This shaft carries a driven wheel of a rail dolly and the bronze gear that turns it. Positions run along the shaft from the wheel's middle, positive toward the gear.

- Wheel hub: 12 mm bore, −24 to 24, keyed 4 × 4.
- Bearings 6001 (12 × 28 × 8) at −32 to −24 and 24 to 32. Hub and inner rings must be clamped as one stack, by a washer and M6 screw at the −32 end.
- Lip seal for a 16 mm shaft at 41 to 45.
- Gear: 12 mm bore, 53 to 71, keyed 4 × 4, held by a washer and M5 screw. Its teeth centre on 65 at 16 mm radius.
- Torque 5.1 N m at peak, both ways, which is 320 N at the teeth. The wheel carries about 90 N.
- Grease on the gear's side, studio air on the other.
- 40 a year.

The stack needs something to clamp against, and the seal wants 16 mm. One collar does both: 16 mm across from 32 to 53, with the inner bearing against one end and the gear against the other. Each shaft end stops 0.3 mm short of its stack, so the washers press on ring and gear and not on the shaft.

Bending is highest in the bearing beside the collar, where the shaft is 12 mm. 320 N acts 37 mm from that bearing's middle, which makes 11.8 N m and about 70 N/mm², before the teeth's smaller side forces. Stainless 303 bears that and turns well, but at about 200 HB it is too soft for the seal's lip, which wants about 45 HRC. So the collar's round face is turned 0.1 mm under size, hard-chromed and plunge-ground to 16 mm and Ra 0.2 to 0.8; turning marks would pump grease past the lip. The bearing seats and the collar's ends stay bare.

Keyways are milled 2.5 mm deep, 32 mm long for the wheel and 12 for the gear. The short one decides: 5.1 N m at 6 mm is 850 N, on 8 mm of straight flank 43 N/mm² in the shaft. In the gear the key stands only 1.5 mm proud, which makes 71 N/mm², about half of what gear bronze yields at. The piece is turned from both ends and tapped M6 and M5.

The part in build123d (millimetres):

```python
"""Drive shaft."""

import math
from build123d import *

PITCH = {2.5: 0.45, 3: 0.5, 4: 0.7, 5: 0.8, 6: 1, 8: 1.25}
LEAD = 0.5
AXLE_D = 12
BOSS_Y = 24
WORM_WHEEL_Y = (53, 71)
KEY, WHEEL_KEY_L, GEAR_KEY_L = 4, 32, 12  # DIN 6885
UP = (0, 0, 1)
DOWN = (0, 0, -1)
EAST = (1, 0, 0)
NORTH = (0, 1, 0)
CUT = Mode.SUBTRACT


def rounded(corners, plane=Plane.XY):
    """The face inside corners (x, y) or (x, y, radius). Radii that would overlap shrink until they meet."""
    points, count = [Vector(c[0], c[1]) for c in corners], len(corners)
    sides = [points[(k + 1) % count] - points[k] for k in range(count)]
    turns = [math.radians(sides[k - 1].get_angle(sides[k])) for k in range(count)]
    backs = [(c[2] if len(c) > 2 else 0) * math.tan(turn / 2) for c, turn in zip(corners, turns)]
    for k in range(count):
        both = backs[k] + backs[(k + 1) % count]
        if both and both > sides[k].length - 0.05:
            for j in (k, (k + 1) % count):
                backs[j] *= sides[k].length / both
    ends = [(points[k] - sides[k - 1].normalized() * backs[k], points[k] + sides[k].normalized() * backs[k]) for k in range(count)]
    edges = []
    for k, (start, end) in enumerate(ends):
        if backs[k] > 1e-6:
            edges.append(Edge.make_tangent_arc(start, sides[k - 1], end))
        if (ends[(k + 1) % count][0] - end).length > 1e-6:
            edges.append(Edge.make_line(end, ends[(k + 1) % count][0]))
    face = Face(Wire(edges))
    return plane * (face if face.normal_at().Z > 0 else -face)


def section(corners):
    """The half section of a turned piece through corners (diameter, z) or (diameter, z, chamfer)."""
    points, out = [Vector(c[0] / 2, c[1]) for c in corners], []
    for k, (point, corner) in enumerate(zip(points, corners)):
        others = (points[k - 1], points[(k + 1) % len(points)])
        out += [point + (other - point).normalized() * corner[2] for other in others] if len(corner) > 2 else [point]
    return rounded([(p.X, p.Y) for p in out], Plane.XZ)


def facing(point, way):
    """The place at a point whose z points along way."""
    return Plane(origin=point, x_dir=NORTH if abs(way[0]) > 0.9 else EAST, z_dir=way).location


def hole(places, steps):
    """Cuts a hole of steps (diameter, depth) at each place."""
    tool = Solid.revolve(section([(0, 0), *((d, -depth) for d, depth in steps), (0, -steps[-1][1])]), 360, Axis.Z)
    with Locations(*places):
        add(tool, mode=CUT)


def tapped(places, m, depth):
    """A blind thread, drilled two pitches deeper."""
    core = round(m - PITCH[m] + 0.01, 1)
    hole(places, [(m, 0), (m, depth), (core, depth), (core, depth + 2 * PITCH[m])])


def keyways():
    """(middle, length) along the drive shaft."""
    return [(0, WHEEL_KEY_L), (sum(WORM_WHEEL_Y) / 2, GEAR_KEY_L)]


bearing, d = BOSS_Y + 8, AXLE_D - 0.01
start, end = 0.3 - bearing, WORM_WHEEL_Y[1] - 0.3
with BuildPart() as shaft:
    revolve(section([(0, start), (d, start, LEAD), (d, bearing), (16, bearing, LEAD), (16, WORM_WHEEL_Y[0], LEAD), (d, WORM_WHEEL_Y[0]), (d, end, LEAD), (0, end)]), Axis.Z)
    with BuildSketch(Plane.YZ.offset(AXLE_D / 2 - 2.5)):
        for middle, length in keyways():
            with Locations((0, middle)):
                SlotOverall(length, KEY, rotation=90)
    extrude(amount=KEY, mode=CUT)
    tapped([facing((0, 0, start), DOWN)], 6, 12)
    tapped([facing((0, 0, end), UP)], 5, 10)

result = shaft.part
```
